Four upright posts form the skeleton of a mobile robot's body, between a floor plate and a neck plate. Heights are in mm from the floor plate's top, where the post stands.

- The neck plate's underside is at 777.5. Both end plates are 6.35 thick and are held by one M5 countersunk screw on the post's axis.
- Two intermediate plates must be carried, with undersides at 213.8 and 436.3. The post passes through their 20.8 mm square openings.
- Each intermediate plate is held down by a bought corner bracket, 20 by 20, on the post's outer side, with an M5 screw 12 mm above the 3 mm plate.
- Worst load: 700 N along the post, either way, from a push at the head.
- Indoors, dry.
- 480 a year.

A standard 20 mm profile with slot 6 fits the openings with 0.4 mm all round, and its slots take nuts for the corner brackets anywhere along its height. So the post needs only sawing to 777.45 mm and a little drilling. Square tube would need inserts at both ends and at each bracket.

The profile's centre bore is 4.2 mm, the tapping size for M5. I tap it 18 mm deep at each end. A 20 mm countersunk screw through 6.35 mm of plate reaches 13.7 mm in, ample for 700 N.

The brackets alone would hold the intermediate plates only by friction in the slots, and their height would depend on the fitter. So each post is reamed across at 211.8 and 434.3 mm, to 3.97 mm, for a pressed 4 mm pin. The plates lie on the pins, which set their height. The brackets then only hold them down and keep the frame square.

CAD program (CadQuery, mm):

```python
"""Frame post."""

import cadquery as cq

PLATE = 6.35
DISC_T = 3.04
WALL = 3
PITCH = {2.5: 0.45, 3: 0.5, 4: 0.7, 5: 0.8, 6: 1, 8: 1.25}
CHASSIS_TOP = 50
POST_L = 131
DECK_Z = CHASSIS_TOP + POST_L
DECK_TOP = DECK_Z + PLATE
PILLAR_H = 34.5
FLOOR_Z = DECK_TOP + PILLAR_H
FLOOR_TOP = FLOOR_Z + PLATE
TOWER_W = 20
SHELF_TOP = 445
NECK_PLATE_TOP = 1012
TOWER_L, TOWER_M, TOWER_THREAD, SLOT_LIP, SLOT_DEPTH = NECK_PLATE_TOP - PLATE - FLOOR_TOP, 5, 18, 1.8, 6
REST_PIN, REST_HOLE = (4, 30), 3.97  # pins through the posts, on which shelf and waist plate lie
FLANGE_PLAY = 1.5
LOWER = [(266, 220), (260, 350), (233, 565), (188.5, 672)]
LOWER_TOP = LOWER[3][1]
WAIST_TOP = LOWER_TOP - WALL - FLANGE_PLAY
BULKHEAD_TOPS = (SHELF_TOP, WAIST_TOP)


def tower(length):
    """20 series profile, slot 6."""
    half, w = TOWER_W / 2, 5.5
    slot = [(half + 1, -3.1), (half - SLOT_LIP, -3.1), (half - SLOT_LIP, -w), (6.9, -w), (half - SLOT_DEPTH, -2.6)]
    profile = (
        cq.Workplane("XY")
        .rect(TOWER_W, TOWER_W)
        .extrude(length)
        .edges("|Z")
        .fillet(1.5)
    )
    groove = cq.Workplane("XY").polyline([(x, -y) for x, y in slot] + slot[::-1]).close().extrude(length)
    for angle in (0, 90, 180, 270):
        profile = profile.cut(groove.rotate((0, 0, 0), (0, 0, 1), angle))
    core = cq.Workplane("XY").circle((TOWER_M - PITCH[TOWER_M]) / 2).extrude(length)
    return profile.cut(core)


def rest_spots():
    return [(0, z - DISC_T - REST_PIN[0] / 2 - FLOOR_TOP) for z in BULKHEAD_TOPS]


threads = (
    cq.Workplane("XY")
    .circle(TOWER_M / 2)
    .extrude(TOWER_THREAD)
    .union(cq.Workplane("XY", origin=(0, 0, TOWER_L)).circle(TOWER_M / 2).extrude(-TOWER_THREAD))
)
rests = cq.Workplane("XZ").pushPoints(rest_spots()).circle(REST_HOLE / 2).extrude(TOWER_W / 2, both=True)

post = tower(TOWER_L).cut(threads).cut(rests)

result = post
```
